Three shafts in a robot's wrist each carry a bevel gear inside and a drive at the outer end. This part holds such a shaft's two bearings, 20 x 42 x 12 mm, and goes into the housing from outside as a unit. Distances run outward from the point where the gear axes cross: the gear's hub and shim end at 44 mm, the housing's face is at 96 mm, and spur teeth turn from 110 mm.

The housing has a 72 mm bore, at least 16 mm deep, and four M6 threads on 86 mm in a faced area 102 mm across. In one of the three places the part also carries a 70 x 100 x 16 mm bearing from 48 to 64 mm and a seal lip from 64 to 74 mm. That bearing may load it with 8.5 kN; grease must not pass the bore. Make 900 a year.

One shape serves all three places, so 900 identical pieces share a set-up. It is turned from C45, the flange is drilled on the mill, and the fits are ground last.

Inside, two 42 mm seats face outward from a 37 mm land, so the bearings enter from both ends and stand 34 mm apart. The inner one starts right behind the gear, at 44 mm, which keeps the overhang short.

Outside, the first 32 mm are ground to 70 mm for the large bearing and the seal lip. A 72 mm spigot then fills the housing's bore, with a groove for a 3 mm O-ring. Under 8.5 kN, 24 mm beyond the bore's end, the tube sees about 7 MPa.

The flange is 100 mm across and 6 mm thick. M6 heads end at 108 mm, 2 mm under the turning teeth.

CAD program (CadQuery, mm):

```python
"""Small seat."""

import cadquery as cq

EDGE = 0.5  # lead-in on turned edges
SLIP = 0.02  # a hub's or spigot's clearance, taken off the shaft
H7 = 0.01
CLEARANCE = {4: 4.5, 5: 5.5, 6: 6.6, 8: 9, 10: 11, 12: 13.5, 16: 17.5}
O_RING_GROOVE = (4, 2.3)
SEAT_START = 44
SEAT_FACE = 96
SEAT_END = 102
B6004 = (20, 42, 12)
B61914 = (70, 100, 16)
SEAT_RING = (67, 87)

bearing_r = (B61914[0] - H7) / 2
spigot_r = (72 - SLIP) / 2
flange_r = 100 / 2
bore_r = (B6004[1] + H7) / 2
waist_r = 37 / 2
width, depth = O_RING_GROOVE
groove_r = 72 / 2 - depth
groove_z = SEAT_RING[1] - width / 2
lower_shoulder = SEAT_START + B6004[2]
upper_shoulder = SEAT_END - B6004[2]

# (radius, z) of the turned piece, with its edges broken
profile = [
    # outside, from the bottom up
    (bearing_r - EDGE, SEAT_START),
    (bearing_r, SEAT_START + EDGE),
    (bearing_r, 76),
    (spigot_r - EDGE, 76),
    (spigot_r, 76 + EDGE),
    (spigot_r, groove_z),
    (groove_r, groove_z),
    (groove_r, groove_z + width),
    (spigot_r, groove_z + width),
    (spigot_r, SEAT_FACE),
    (flange_r - EDGE, SEAT_FACE),
    (flange_r, SEAT_FACE + EDGE),
    (flange_r, SEAT_END - EDGE),
    (flange_r - EDGE, SEAT_END),
    # inside, from the top down
    (bore_r + EDGE, SEAT_END),
    (bore_r, SEAT_END - EDGE),
    (bore_r, upper_shoulder),
    (waist_r + EDGE, upper_shoulder),
    (waist_r, upper_shoulder - EDGE),
    (waist_r, lower_shoulder + EDGE),
    (waist_r + EDGE, lower_shoulder),
    (bore_r, lower_shoulder),
    (bore_r, SEAT_START + EDGE),
    (bore_r + EDGE, SEAT_START),
]

piece = cq.Workplane("XZ").polyline(profile).close().revolve(360, (0, 0), (0, 1))

# screw holes through the flange
result = (
    piece.faces(">Z")
    .workplane(origin=(0, 0, SEAT_END))
    .polarArray(86 / 2, 45, 360, 4)
    .hole(CLEARANCE[6])
)
```
